Each small roller of a mecanum wheel needs a hard centre that spins on a fixed pin and carries a soft tread.
Distances are from the roller's middle, along its axis:
- steel pin, 2.5 mm, held at both ends;
- plastic lugs facing each other at 19.7 mm on either side;
- tread to 17.6 mm on either side, 15 mm across in the middle and 10.7 mm at its ends. It is moulded on and must not creep off endways;
- nothing beyond the tread may touch the floor, so the outline keeps tapering;
- load normally 20 N, at worst 39 N with 21 N along the axis; up to about 3,000 rpm when the car drives sideways, each roller loaded a ninth of the time;
- no lubrication, and room air of any humidity.

Quantity: 108,000 a year.

A separate bearing in each of 108,000 rollers would cost more than the roller, so the core is the bearing. PA6 runs dry on steel. At 20 N the pressure is 20 / (2.5 x 38.8) = 0.2 MPa, and the rubbing speed at most about 0.4 m/s, under load for only a ninth of the time.

The bore is 2.8 mm, which leaves 0.3 mm of play on the pin. It is formed by two slides that meet in the middle, while the mould parts along the axis.

The body is 7 mm across under the tread. At each end a ring of 10 mm gives the tread a 1.5 mm shoulder to push against. The ring tapers to 9.2 mm, continuing the tread's outline, and so stays off the floor. Only a 5.5 mm nose rubs on the lug, at a small radius where friction brakes least. The core is 38.8 mm long, so 0.6 mm of end play remains for the nylon's swelling.

CAD program (build123d, mm):

```python
"""Roller core."""

from math import cos, hypot, radians, sin, tan
from build123d import *

WHEEL_R = 40
ROLLER_ANGLE = 45
ROLLER_R = 7.5
ROLLER_CIRCLE = WHEEL_R - ROLLER_R
TREAD_SWEEP = 19.5  # each tread carries the car for this angle to both sides
RING_D, RING_END_D, RING_END = 10, 9.2, 19  # the end rings taper with the tread, and so stay off the floor
NOSE_D, NOSE_END = 5.5, 19.4  # 0.6 of end play between the lugs, which outlasts the nylon's swelling
CORE_D, CORE_BORE = 7, 2.8


def outline(points, plane=Plane.XY):
    """A polygon; a third number rounds that corner."""
    with BuildSketch() as shape:
        with BuildLine():
            Polyline(*[p[:2] for p in points], close=True)
        make_face()
        for x, y, r in (p for p in points if len(p) == 3):
            fillet(shape.vertices().sort_by_distance((x, y, 0))[0], r)
    return plane * shape.sketch


def half_section(points):
    """Radius and height, to be revolved about z."""
    return outline(points, Plane.XZ)


def tread_point(sweep):
    """Place along the roller and its radius there, which keep the wheel's outline on one circle."""
    u, a = radians(sweep), radians(ROLLER_ANGLE)
    return (ROLLER_CIRCLE * cos(a) ** 2 / sin(a) * tan(u) + WHEEL_R * sin(a) * sin(u),
            hypot(cos(a) * tan(u), 1) * (WHEEL_R * cos(u) - ROLLER_CIRCLE))


TREAD_END, TREAD_END_R = tread_point(TREAD_SWEEP)

end = [(CORE_D / 2, TREAD_END), (RING_D / 2, TREAD_END), (RING_END_D / 2, RING_END, 0.4), (NOSE_D / 2, RING_END), (NOSE_D / 2, NOSE_END), (CORE_BORE / 2 + 0.3, NOSE_END), (CORE_BORE / 2, NOSE_END - 0.3)]
with BuildPart() as core:
    revolve(half_section(end + [(r, -z, *f) for r, z, *f in end[::-1]]), Axis.Z)

result = core.part
```
